Background: the user holds this part while cranking a grater. It must spin freely on the crank arm, so that it doesn't rub the palm.

Datum: the shoulder of the arm's spigot, distances along the spigot.
1. Spigot: 16 mm across at the shoulder, 15.2 mm at 35.7 mm. From there a post 6.2 mm across runs to 40.7 mm.
2. Retainer: a washer, 9 mm across and 0.8 mm thick, on the post's end, under a screw head that ends at 43.9 mm.
3. End cap: shoulder 23.5 mm across at 56.2 mm. Its 19 mm plug reaches 4 mm in and carries a snap bead 19.8 mm across, 2 mm from the shoulder.
4. The spigot's axis passes 52 mm above the counter; leave 35 mm for knuckles.
5. Hand force 30 N, in any direction across the axis.
6. Greasy hands, hot washing.
7. 100,000 a year.

PP suits both demands: it runs dry on the spigot, and it flexes enough for the cap's groove to strip off the mould's core.

The outside grows from 21 mm at the arm to 23.5 mm at the cap, which helps to keep the hand from sliding off and gives the mould its draft. At the lowest point of the turn it leaves 40 mm for the knuckles.

Inside, the bore follows the spigot's taper with 0.2 mm of play all round, so the 30 N is carried along nearly 36 mm. A web then closes in to 6.6 mm round the post. It ends 0.2 mm short of the washer: the screw clamps the washer on the post, and the grip stays free to turn.

Beyond the web the part is hollow, so that a screwdriver reaches the screw and the wall stays moderate. A groove 0.4 mm deep near the end takes the cap's bead, with ramps on both sides.

The part in FreeCAD (millimetres):

```python
"""Grip. z runs along the spigot's axis: the spigot's shoulder is at z = -68.3, and the cap's end points to -z."""

import math

import FreeCAD as App
import Part
from FreeCAD import Vector

WALL = 2.5
PLAY = 0.2
GRIP_FRONT = -68.5
GRIP_SEAM = -124.5
GRIP_D = 21
GRIP_SEAM_D = 23.5
SPIGOT_D = 16
SPIGOT_END = -104
POST_D = 6.2
POST_END = -109
PLUG_D, PLUG_L, BEAD = 19, 4, 0.4


def turned(*outline):
    """A solid of revolution about z, from points (radius, z) or (radius, z, corner radius); the first is sharp."""
    points = [Vector(p[0], 0, p[1]) for p in outline]
    edges = []
    last = points[0]
    for i in range(1, len(points)):
        point = points[i]
        if len(outline[i]) > 2:
            corner = outline[i][2]
            back = (points[i - 1] - point).normalize()
            ahead = (points[(i + 1) % len(points)] - point).normalize()
            inward = (back + ahead).normalize()
            half = back.getAngle(ahead) / 2
            start = point + back * (corner / math.tan(half))
            middle = point + inward * (corner / math.sin(half) - corner)
            end = point + ahead * (corner / math.tan(half))
            edges.append(Part.LineSegment(last, start).toShape())
            edges.append(Part.Arc(start, middle, end).toShape())
            last = end
        else:
            edges.append(Part.LineSegment(last, point).toShape())
            last = point
    edges.append(Part.LineSegment(last, points[0]).toShape())
    return Part.Face(Part.Wire(edges)).revolve(Vector(0, 0, 0), Vector(0, 0, 1), 360)


bore, web, plug = SPIGOT_D / 2 + PLAY, SPIGOT_END - 0.5, PLUG_D / 2
bead = GRIP_SEAM + PLUG_L / 2

result = turned(
    (bore, GRIP_FRONT),
    (GRIP_D / 2, GRIP_FRONT, 0.8),
    (GRIP_SEAM_D / 2, GRIP_SEAM),
    (plug, GRIP_SEAM),
    (plug, bead - 2 * BEAD),
    (plug + BEAD, bead),
    (plug, bead + 1.5),
    (plug - 0.6, web - WALL, 1),
    (POST_D / 2 + 2, web - WALL, 0.5),
    (POST_D / 2 + 1.9, POST_END + PLAY),
    (POST_D / 2 + PLAY, POST_END + PLAY),
    (POST_D / 2 + PLAY + 0.05, web),
    (bore - 0.4, web, 1),
)
Part.show(result)
```
